Four thousand of these levers are needed a year, two to each air gripper, to turn a piston's push into a swing from 5.5° in to 16.2° out. Taking the 4 mm pivot pin as origin, with the gripping end forward, the lever works in a 12 mm slot whose floor is 7 mm behind; a 4 × 10 mm drive pin, parallel to the pivot, moves on a straight line 15.5 mm to the inner side, from 1.5 mm behind to 4.5 mm ahead, and pushes with up to 220 N when this lever takes all the thrust. That pin is carried by a 3.9 mm thick tongue in the middle of the slot and also drives an identical lever coming from the opposite side, while the customer's jaws, reaching 60 mm forward, take two M4 screws 10 mm apart.

Two levers and a tongue must share the slot where they meet, so the arm is thinned to 3.8 mm against one cheek: 3.8 + 3.9 + 3.8 = 11.5 mm in 12. Turned half round, the same piece serves the other side. At the pivot it keeps its full 11.9 mm width, because the drive load sits off centre and tries to tilt it.

The pin's distance from the pivot changes from 15.5 to 16.1 mm over the swing, so the arm ends in an open fork, 4.05 mm wide, reaching 18.5 mm. Contact pressure there peaks near 1,260 MPa. I therefore mill the piece from 16MnCr5 bar, carburise pivot and fork, and grind them. The blade stays soft for its threads; its 7 mm thickness gives the M4 screws their grip and bends at only about 40 MPa. The arm's underside, 3.8 mm behind the pivot, clears the slot floor by 1.5 mm when closed.

The model, in OpenSCAD:

```openscad
// Finger.

$fn = 96;

eps = 0.01;

M4 = [4, 0.7];
MOUTH = 0.2;  // a countersink's rim stands this far outside its hole
EDGE = 0.3;  // the fork's lead-in and the pivot bore's countersinks widen them by this much on each side
SLOT_W = 12;
PIN_D = 4;  // hardened dowels, ground to m6
FINGER_W = SLOT_W - 0.1;  // running fit between the cheeks
BLADE_T = 7;
BLADE_L = 33.5;
ARM_L = 18.5;
ARM_TOP = 6;
ARM_BOTTOM = -3.8;
HEEL_R = 1.2;
ARM_T = 3.8;
STEP_X = -8;  // the arm is thinned from here on, to pass the rod's tongue
STEP_R = 0.8;
CROOK_R = 3.5;
FINGER_EDGE_R = 1;
TIP_R = 1.2;
PIVOT_BORE = PIN_D + 0.05;  // ground to a running fit on the dowel
FORK_W = PIN_D + 0.05;  // the fork's width and the centre of its round end
FORK_X = -15;
JAW_HOLE_EDGE = 4;  // M4 threads for the user's jaws
JAW_HOLE_PITCH = 10;
JAW_HOLES_Z = [BLADE_L - JAW_HOLE_EDGE, BLADE_L - JAW_HOLE_EDGE - JAW_HOLE_PITCH];

// Round corner of the lever, with its rims rounded
module corner(x, y, radius) {
    translate([x, y, 0])
        rotate_extrude()
            intersection() {
                hull()
                    for (sx = [-1, 1], sy = [-1, 1])
                        translate([sx * (radius - FINGER_EDGE_R), sy * (FINGER_W / 2 - FINGER_EDGE_R)])
                            circle(FINGER_EDGE_R);
                translate([0, -FINGER_W / 2])
                    square([radius, FINGER_W]);
            }
}

// Rounded bar from the heel to the given left and top sides
module bar(left, top) {
    hull() {
        corner(BLADE_T / 2 - HEEL_R, ARM_BOTTOM + HEEL_R, HEEL_R);
        corner(BLADE_T / 2 - TIP_R, top - TIP_R, TIP_R);
        corner(left + TIP_R, top - TIP_R, TIP_R);
        corner(left + TIP_R, ARM_BOTTOM + TIP_R, TIP_R);
    }
}

// Inner fillet between arm and blade, with its rims rounded
module crook() {
    size = CROOK_R + FINGER_EDGE_R;
    translate([-BLADE_T / 2 - CROOK_R, ARM_TOP + CROOK_R, 0])
        difference() {
            translate([0, -size, -FINGER_W / 2])
                cube([size, size, FINGER_W]);
            rotate_extrude()
                difference() {
                    translate([0, -FINGER_W / 2 - eps])
                        square([size, FINGER_W + 2 * eps]);
                    hull()
                        for (side = [-1, 1])
                            translate([size, side * (FINGER_W / 2 - FINGER_EDGE_R)])
                                circle(FINGER_EDGE_R);
                }
        }
}

// Through hole along z, countersunk at both ends
module countersunk_hole(d, edge, length) {
    cylinder(d = d, h = length + 2 * eps, center = true);
    for (side = [0, 1])
        mirror([0, 0, side])
            translate([0, 0, length / 2 - edge])
                cylinder(r1 = d / 2, r2 = d / 2 + edge + eps, h = edge + eps);
}

difference() {
    // L-shaped lever with rounded edges
    rotate([90, 0, 0])
        union() {
            bar(-BLADE_T / 2, BLADE_L);
            bar(-ARM_L, ARM_TOP);
            crook();
        }

    // The arm keeps only the third that lies against one cheek
    linear_extrude(2 * BLADE_L, center = true)
        translate([STEP_X - ARM_L, -FINGER_W / 2 - ARM_T])
            offset(r = STEP_R) offset(delta = -STEP_R)
                square([ARM_L, FINGER_W]);

    // Fork for the drive pin, with a lead-in
    rotate([90, 0, 0])
        linear_extrude(2 * FINGER_W, center = true) {
            hull()
                for (x = [-ARM_L, FORK_X])
                    translate([x, 0])
                        circle(d = FORK_W);
            translate([-ARM_L, 0])
                circle(FORK_W / 2 + EDGE, $fn = 4);
        }

    // Pivot bore and jaw threads, countersunk at both ends
    rotate([90, 0, 0])
        countersunk_hole(PIVOT_BORE, EDGE, FINGER_W);
    for (z = JAW_HOLES_Z)
        translate([0, 0, z])
            rotate([0, 90, 0])
                countersunk_hole(M4[0], MOUTH, BLADE_T);
}
```
